- Closes the gap between a fixed axle sleeve and the ring gear turning on it, in a motorcycle speedometer drive.
- Datum: the wheel-side wall of the sleeve's groove. The groove's root is 22.3 mm across for 2 mm, then 22.9 mm across up to 4.5 mm. On both sides the sleeve is 24.95 mm.
- Gear: ground steel bore of 25 mm with 0.05 mm of play, at 740 rpm (about 1 m/s).
- The seal must stand still in the groove and rub only on the gear.
- Fitted first, over the sleeve's end; the gear then slides on from the wheel side.
- Grease lies on the far side, grit and salt water on the wheel side.
- −15 to 70 °C, 20,000 miles, no replacement in service.
- 40,000 needed a year.

There is only 1.35 mm between the groove's root and the gear's bore, too little for a cased seal. A plain rubber ring with one lip fits, and I mould it in FKM for heat and wear at a lip that cannot be renewed.

The heel is 21.6 mm inside. Stretched 3 % onto the 22.3 mm root, it grips the sleeve. It is 1.9 mm wide in the 2 mm groove.

From the heel the lip widens away from the wheel to an edge of 25.3 mm. The gear therefore meets the narrow heel first and slides up over the lip's back. The stretch lifts the edge further, to an estimated 0.4 mm of radial squeeze, which is its allowance for wear.

The lip is about 0.9 mm thick at its root and ends bluntly beyond the edge. The mould parts at that blunt end, so flash stays off the sealing edge. Wear life and grip in the cold have to be tested.

CAD program (CadQuery, mm):

```python
"""Sleeve seal. A heel with a tapered outside lip, which points to the grease, so that the gear slides on over its back."""

import cadquery as cq

HEEL_BORE, HEEL_D, HEEL_WIDTH, HEEL_TAPER = 21.6, 24, 1.9, 0.2
WIPER_D, WIPER_Z, WIPER_T, WIPER_END = 25.3, 3.6, 0.9, 0.3  # the lip: its sealing edge, its thickness at the root, its blunt end

inside, heel, edge, end = HEEL_BORE / 2, HEEL_D / 2, WIPER_D / 2, WIPER_Z + WIPER_END
seal = (
    cq.Workplane("XZ")
    .polyline([
        (inside, 0), (heel - HEEL_TAPER, 0), (heel, HEEL_WIDTH), (edge, WIPER_Z), (edge - WIPER_END, end), (edge - 2 * WIPER_END, end),
        (heel - WIPER_T, HEEL_WIDTH), (inside, HEEL_WIDTH),
    ])
    .close()
    .revolve(360, (0, 0, 0), (0, 1, 0))
)

result = seal
```
